Carry a rotary motor on a flat machine table. Datum: motor axis, table z = 0. The table has M8 threads at (±63.5, ±65). The motor rests on its underside, at most 14 mm above the table. It has a 145 h7 pilot, 10.3 high, below a 159 rim; six M6 threads, 10.5 deep, on radius 65 from 30°; and a reamed 5 mm hole, 7 deep, at radius 65, 0°, for a 5 × 12 dowel pressed 7 deep into this plate. Two 5 mm cables leave it toward −x at y ±6, 6.4 above its underside. A side cover bolts to a face at x = −83: M3 at y ±34, z 11, and M4 at y ±11.5, z 7. Accessories use M5 at (±73, ±73.5) and (±73, ±91.5), and a front face at y = −97.5, z 11, with 8 mm pins at x ±63 and M4 at 0 and ±50.5. Keep 20 mm free on the axis. Loads: 30 kN down or 10 kN up. 500 a year.

The two faces and the M5 threads set the outline, 166 × 195 mm. I mill it from 6061-T6, 22 thick.

A pocket of 145.2, 10 deep, takes the pilot. It is 0.3 shallower than the pilot's height, so the motor stands on the pocket's floor and its rim stays clear. That floor is 12 thick and lies on the table, so the 30 kN passes in plain compression.

The M6 screws come from below. Counterbores 7 deep leave 5 mm under each head, for 10,000 / 6 = 1.7 kN of pull. The M8 heads sink into counterbores 9 deep.

A channel 28 wide and 8 deep leads the cables from the pocket to the side face. Its floor is at z 14, and the cables' undersides are at 15.9. The corners at its mouth are rounded to 4 mm. A 30 mm hole keeps the axis free. Two M3 threads and a 2 mm pin hole near the front left are spare.

The model, in CadQuery:

```python
"""Base plate."""

import cadquery as cq
from math import cos, radians, sin, tan

LEAD = 0.6  # lead-in of bores and spigots; it clears the radius in the mating corner
EDGE = 0.3  # broken edges and hole mouths
PITCH = {2: 0.4, 2.5: 0.45, 3: 0.5, 4: 0.7, 5: 0.8, 6: 1}
CLEARANCE = {2: 2.4, 2.5: 2.9, 3: 3.4, 4: 4.5, 5: 5.5, 6: 6.6, 8: 9}
DRILL_POINT = 140
UP = (0, 0, 1)
DOWN = (0, 0, -1)
TO_RIGHT = (1, 0, 0)
TO_BACK = (0, 1, 0)
PLATE_W, PLATE_L, PLATE_T, PLATE_CORNER = 166, 195, 22, 5
PLATE_BORE_R, MOUNT_SEAT = 15, 7
POCKET_DEPTH, POCKET_PLAY = 10, 0.1  # takes the motor's lower pilot
CHANNEL_W, CHANNEL_DEPTH, CHANNEL_R = 28, 8, 4
BOLT_X, BOLT_Y, BOLT_BORE, BOLT_BORE_DEPTH = 63.5, 65, 14, 9  # counterbores for ISO 4762 M8
CORNER_X, CORNER_YS = 73, (73.5, 91.5)
SPARE_M3, SPARE_PIN = [(-58, -83.5), (-42, -93)], (-50, -80)
EDGE_PIN_X, EDGE_THREAD_X = 63, 50.5
MOTOR_Z = PLATE_T - POCKET_DEPTH
SEAT_R = 72.5
MOUNT_R, MOUNT_COUNT, MOUNT_START = 65, 6, 30  # holes on a circle, the first at the angle start
PLATE_EDGE = -PLATE_W / 2
EAR_HOLE_Y = 34
BLOCK_Z = 7
BLOCK_SCREW_Y = 11.5


def polar(r, angle, z=0):
    return (r * cos(radians(angle)), r * sin(radians(angle)), z)


def turned(corners):
    """A turned piece from its outline (r, h) beside the z axis."""
    return cq.Workplane("XZ").polyline(corners).close().revolve(360, (0, 0), (0, 1))


def hole_shapes(points, way, d, depth, mouth, bottom):
    """Equal holes as solids, going from the points along way; bottom holds the corners below depth."""
    r, m = d / 2, mouth / 2
    top = [(m, 0), (r, r - m)] if mouth else [(r, 0)]
    hole = turned([(0, 0), *top, (r, -depth), *bottom]).val()
    planes = [cq.Plane(origin=point, normal=-cq.Vector(*way)) for point in points]
    return cq.Compound.makeCompound([hole.moved(cq.Location(plane)) for plane in planes])


def drill_tip(d, depth):
    return (0, -depth - d / 2 / tan(radians(DRILL_POINT / 2)))


def drilled(points, way, d, depth, through=True, mouth=None):
    bottom = (0, -depth) if through else drill_tip(d, depth)
    return hole_shapes(points, way, d, depth, d + 2 * EDGE if mouth is None else mouth, [bottom])


def predrilled(points, way, d, depth, pilot_d, pilot_depth):
    """Holes with the deeper drill that goes before the tap or reamer."""
    bottom = [(pilot_d / 2, -depth), (pilot_d / 2, -pilot_depth), drill_tip(pilot_d, pilot_depth)]
    return hole_shapes(points, way, d, depth, d + 2 * EDGE, bottom)


def tapped(points, way, d, depth):
    return predrilled(points, way, d, depth, d - PITCH[d], depth + 1.6 * PITCH[d])


def reamed(points, way, d, depth):
    return predrilled(points, way, d, depth, d - 0.2, depth + 0.8)


def counterbored(points, way, d, depth, mouth=0):
    return hole_shapes(points, way, d, depth, mouth, [(0, -depth)])


PLATE_BOLTS = [(x, y, PLATE_T) for x, y in ((-BOLT_X, -BOLT_Y), (BOLT_X, -BOLT_Y), (BOLT_X, BOLT_Y), (-BOLT_X, BOLT_Y))]
MOUNT_SCREWS = [polar(MOUNT_R, MOUNT_START + 360 * k / MOUNT_COUNT) for k in range(MOUNT_COUNT)]
POCKET_R = SEAT_R + POCKET_PLAY
PLATE_HOLES = [
    # machine bolts and their heads
    drilled(PLATE_BOLTS, DOWN, CLEARANCE[8], PLATE_T, mouth=0),
    counterbored(PLATE_BOLTS, DOWN, BOLT_BORE, BOLT_BORE_DEPTH, mouth=BOLT_BORE + 2 * EDGE),
    # corner threads
    tapped([(i * CORNER_X, j * y, PLATE_T) for j in (-1, 1) for i in (-1, 1) for y in CORNER_YS], DOWN, 5, 10),
    # accessory threads and pin hole
    tapped([(*at, PLATE_T) for at in SPARE_M3], DOWN, 3, 6),
    drilled([(*SPARE_PIN, PLATE_T)], DOWN, 2, 5, through=False, mouth=0),
    # motor dowel, screws and screw heads
    reamed([(MOUNT_R, 0, MOTOR_Z)], DOWN, 5, 7),
    drilled(MOUNT_SCREWS, UP, CLEARANCE[6], MOTOR_Z, mouth=0),
    counterbored(MOUNT_SCREWS, UP, 11, MOUNT_SEAT),
    # front pin holes and threads
    drilled([(i * EDGE_PIN_X, -PLATE_L / 2, PLATE_T / 2) for i in (-1, 1)], TO_BACK, 8, 10, through=False),
    tapped([(i * EDGE_THREAD_X, -PLATE_L / 2, PLATE_T / 2) for i in (-1, 0, 1)], TO_BACK, 4, 8),
    # cover screws
    tapped([(PLATE_EDGE, i * EAR_HOLE_Y, PLATE_T / 2) for i in (-1, 1)], TO_RIGHT, 3, 8),
    # block screws
    tapped([(PLATE_EDGE, i * BLOCK_SCREW_Y, BLOCK_Z) for i in (-1, 1)], TO_RIGHT, 4, 10),
]

channel = cq.Workplane(origin=(PLATE_EDGE, 0, PLATE_T - CHANNEL_DEPTH)).box(
    PLATE_W / 2, CHANNEL_W, CHANNEL_DEPTH, centered=(False, True, False)
)
pocket = [(0, 0), (PLATE_BORE_R, 0), (PLATE_BORE_R, MOTOR_Z), (POCKET_R, MOTOR_Z), (POCKET_R, PLATE_T - LEAD), (POCKET_R + LEAD, PLATE_T), (0, PLATE_T)]

plate = (
    cq.Workplane()
    .rect(PLATE_W, PLATE_L)
    .extrude(PLATE_T)
    .edges("|Z")
    .chamfer(PLATE_CORNER)
    .cut(channel)
    # the mouth of the channel
    .edges("|Z and <X")
    .edges(">Z")
    .fillet(CHANNEL_R)
    .cut(turned(pocket))
)
for holes in PLATE_HOLES:
    plate = plate.cut(cq.Workplane(obj=holes))

result = plate
```
